In a 400 V transfer switch panel, this conductor takes one pole of the mains from the installer's cables up to the switch. Heights are below the middle of the switch contact's pad.

- Contact pad: 80 × 80 mm, four 13.5 mm holes in a 40 mm square; the conductor bolts on its rear face.
- Cables: four with M12 lugs up to 38 mm wide, two side by side on each face, bolted from the door. The generator's pads stand in front and hide heights 110 to 190.
- The cable entry plate lies at 693; 450 mm of free cable height is wanted.
- An insulating clamp, 25 mm high, grips at 70.
- A fused voltage tap sits on the rear face below the clamp: M5 screw, body 15 mm high, reaching 56 mm to the left of the screw.
- 1250 A continuous in 55 °C air. Poles are 120 mm apart; a fault of 73 kA peak pushes them sideways with 8.9 kN/m.
- 800 a year.

A straight 80 × 10 mm copper bar does the whole job: 1250/800 = 1.6 A/mm², with 40 mm of air to the next pole. It is sawn from flat bar, drilled, and tinned so that the bolted joints stay clean.

The bar is 310 mm long. Its cable pad therefore starts 190 mm below the contact's middle, just under the generator's pad, and can be bolted from the door. The price is cable height: 693 - 270 = 423 mm, 27 short of the wish. Both ends carry four 13.5 mm holes at 40 mm, which leaves 2 mm between 38 mm lugs.

In a fault, 187 mm hangs free below the clamp. The moment is 8.9 × 187²/2 = 156 000 N·mm, and with the 80 mm width in the force's direction the stress is 156 000/10 667 = 15 N/mm².

The M5 thread sits 30 mm right of the middle, 100 mm down. On the centre line, the tap's body would overhang the bar's edge by 16 mm.

CAD program (OpenSCAD, mm):

```openscad
// Mains bar.

$fn = 96;

BAR_W = 80;
BAR_T = 10;
PAD_HOLE = 13.5;  // bar end 80, DIN 43673
PAD_PITCH = 40;
PAD_STEP = 80;  // the mains' cable pads stand so much lower than the generator's
TAP_SCREW_X = 30;
SOURCE_BAR_L = 230;
SENSE_DROP = 100;
eps = 1;

length = SOURCE_BAR_L + PAD_STEP;
tap_x = TAP_SCREW_X;

// A hole of diameter d right through the bar.
module hole(x, y, d) {
    translate([x, y, -eps])
        cylinder(d = d, h = BAR_T + 2 * eps);
}

module pad_holes(middle) {
    for (i = [-1, 1], j = [-1, 1])
        hole(i * PAD_PITCH / 2, middle + j * PAD_PITCH / 2, PAD_HOLE);
}

difference() {
    translate([-BAR_W / 2, BAR_W / 2 - length, 0])
        cube([BAR_W, length, BAR_T]);
    pad_holes(0);
    pad_holes(BAR_W - length);
    hole(tap_x, -SENSE_DROP, 5);  // tapped, for the fused voltage tap
}
```
